A transformer's bottom limb is held between two steel clamps that are bolted to a steel base. Clamps and base would together close a turn round the limb, with 1.5 V in it. We need a piece that breaks this loop at the front clamp.

Datum: centre of the limb's front face. The face is 356 mm long and 70 mm high, made of sheared steel strips. The clamp covers its full length, from 41 mm below the datum to 34 mm above. Four M8 bolts pass through on the centre line at x = ±48 and ±144, each in an insulating sleeve of 10 mm outside diameter and with insulating washers under head and nut, and squeeze the joint for the life of the machine. The coils nearby may reach 130 °C. Each millimetre of thickness moves the clamp off its foot bolts, so keep it thin. 400 a year.

With only 1.5 V to hold off, electrical strength decides nothing. What matters is that the sheet neither creeps under four M8 bolts at up to 130 °C nor is cut through by the strips' edges. A soft plastic film would do both in time. Glass-epoxy laminate, G10, stays hard, and 1 mm is enough.

The piece is a plain rectangle, 356 × 68 mm. It covers the limb's full length and ends level with the clamp's top edge, 34 mm above the centre. At the bottom 1 mm of limb is left bare, but there the clamp still stands off by the liner's thickness.

The four holes are 10.5 mm, so the 10 mm sleeves pass through with 0.25 mm all round and the insulation is unbroken along each bolt. Outline and holes are routed in one setting from sheet; no tool is needed.

The part in build123d (millimetres):

```python
"""Clamp liner. Insulates the front clamp, so that the clamps and the base close no turn through the limb."""

from build123d import *

UP = (Align.CENTER, Align.CENTER, Align.MIN)
POLE = 70
POLE_X = 143
CORE_L = 2 * POLE_X + POLE
SOLE_W = POLE - 2
SOLE_T = 6
LINER_T = 1
TIE_HOLE = 10.5
LIMB_TIE_PITCH = 96
LIMB_TIES = [((k - 1.5) * LIMB_TIE_PITCH, SOLE_T + POLE / 2) for k in range(4)]

with BuildPart() as liner:
    Box(CORE_L, SOLE_W, LINER_T, align=UP)
    with Locations([(x, 0) for x, _ in LIMB_TIES]):
        Hole(TIE_HOLE / 2)

result = liner.part
```
